- Job: seal the joint where a suction pipe in a floor washer's deck meets a removable water tank.
- Datum: the seat's face, z = 0, and the middle of the pipe.
- Pipe opening and tank opening: both 18 × 5 mm, corners about 2 mm.
- The seat lies at the bottom of a recess 27.2 × 14.2 mm. The seal is glued to it, so that it stays when the tank is lifted off.
- The tank's flat underside comes down to z = 3.5. Play in its latch and give in the deck can raise it by up to 1.1 mm.
- Pressure inside is up to 1.5 kPa below the room's. Dirty water and air pass through.
- The tank is lifted off after every run, and its latch should not have to fight the seal.
- 100,000 a year.

The gap varies from 3.5 to 4.6 mm, so the seal has to follow the tank rather than be crushed to one height. Soft foam does that with little force on the latch. Its cells must be closed, or it would soak up dirty water.

I take 5 mm sheet. It is squeezed 1.5 mm with the tank home, and still 0.4 mm at the widest gap; 4 mm sheet would leave a leak there. The opening repeats the pipe's 18 × 5 mm, so no edge stands in the flow. A land 4 mm wide all round makes the outside 26 × 13 mm, which leaves 0.6 mm to the recess on each side. The shape is flat with straight walls, so a steel-rule die cuts it from sheet in one stroke.

CAD program (build123d, mm):

```python
"""Riser seal. z = 0 is the seat's face; x and y are the floor washer's own, so the middle of the pipe lies at (-125, 21)."""

import math
from build123d import *

DRAFT = 0.6
RISER = (-134, -116, 18.5, 23.5)
THICK_FOAM = 5


def poly(*corners, on_axis=False):
    """Corners (x, y) or (x, y, radius). on_axis keeps corners at x = 0 there, for a section that is revolved."""
    points = [Vector(c[0], c[1]) for c in corners]
    turn = math.copysign(1, sum(a.cross(b).Z for a, b in zip(points, points[1:] + points[:1])))

    def wire(grow=0):
        runs = []
        for k, corner in enumerate(corners):
            before, after = (points[k] - points[k - 1]).normalized(), (points[(k + 1) % len(points)] - points[k]).normalized()
            out = Vector(before.Y + after.Y, -before.X - after.X) * turn / (1 + before.dot(after))
            at = points[k] + out * grow
            if on_axis and corner[0] == 0:
                at = Vector(0, at.Y)
            if len(corner) == 2:
                runs.append([at])
                continue
            radius = max(corner[2] + grow * turn * math.copysign(1, before.cross(after).Z), 0.2)
            half = math.acos(before.dot(after)) / 2
            reach = radius * math.tan(half)
            runs.append([at - before * reach, at + (after - before).normalized() * radius * (1 / math.cos(half) - 1), at + after * reach])
        edges = []
        for run, following in zip(runs, runs[1:] + runs[:1]):
            if len(run) == 3:
                edges.append(Edge.make_three_point_arc(*run))
            if (following[0] - run[-1]).length > 1e-6:
                edges.append(Edge.make_line(run[-1], following[0]))
        return Wire(edges)

    return wire


def rect(x0, x1, y0, y1, radius=0):
    return poly(*[(x, y, radius) if radius else (x, y) for x, y in ((x0, y0), (x1, y0), (x1, y1), (x0, y1))])


def prism(outline, start, end, draft=DRAFT, grow=0, on=Plane.XY):
    first = outline(grow).moved(on.offset(start).location)
    if not draft:
        return Solid.extrude(Face(first), on.z_dir * (end - start))
    last = outline(grow - abs(end - start) * math.tan(math.radians(draft))).moved(on.offset(end).location)
    return Solid.make_loft([first, last], ruled=True)


def pad(outlines, start, end, draft=DRAFT, grow=0, on=Plane.XY, mode=Mode.ADD):
    add([prism(o, start, end, draft, grow, on) for o in (outlines if isinstance(outlines, list) else [outlines])], mode=mode)


def pocket(outlines, start, end, draft=DRAFT, grow=0, on=Plane.XY):
    pad(outlines, start, end, draft, grow, on, Mode.SUBTRACT)


opening = rect(*RISER, 2)
land = 4
thick = THICK_FOAM

with BuildPart() as part:
    pad(opening, 0, thick, 0, land)
    pocket(opening, 0, thick, 0)

result = part.part
```
